A tap's taper plug is held in its body by a spring and a lock nut on the plug's tail. If the spring rubbed on the fixed body, each turn of the lever could work the nut loose. A washer between body and spring must prevent this.

- Tail: M6, with two flats 5 mm apart along its whole length.
- Body: a flat, machined underside with a Ø9.4 bore and a Ø13.5 outside.
- Spring: Ø9 outside, Ø7 bore, pressing with 15 N.
- The washer turns 90° with the plug and slides on the body.
- It must be free to move along the tail as the plug wears.
- Wet and warm; 20,000 a year.

The washer has to follow the plug, so its hole has the tail's shape: Ø6.2 with flats 5.2 mm apart. The 0.2 mm of play lets it slide along the tail and costs about 7° of turn at each reversal before the flats drive it. Washer, spring and nut then move together, and nearly all rubbing takes place between washer and body.

An outside of Ø13 stays just within the body's edge and bears on a ring 1.8 mm wide round the bore. The spring is smaller than that bore, so the washer also has to bridge it; 1.21 mm of stainless 304 does so easily at 15 N. One stroke of a compound die cuts hole and rim together, which keeps them concentric, and tumbling takes off the burr.

The part in FreeCAD (millimetres):

```python
"""Key washer."""

import FreeCAD as App
import Part
from FreeCAD import Vector

HEAVY_T = 1.21
M6 = 6
WASHER_D = 13
KEY_PLAY = 0.2
TAIL_FLATS = 5


def keyed_hole(d, flats):
    width = flats + KEY_PLAY
    flat_sides = Part.makeBox(width, 2 * d, HEAVY_T, Vector(-width / 2, -d, 0))
    return Part.makeCylinder(d / 2, HEAVY_T).common(flat_sides)


washer = Part.makeCylinder(WASHER_D / 2, HEAVY_T).cut(
    keyed_hole(M6 + KEY_PLAY, TAIL_FLATS)
)

result = washer
Part.show(result)
```
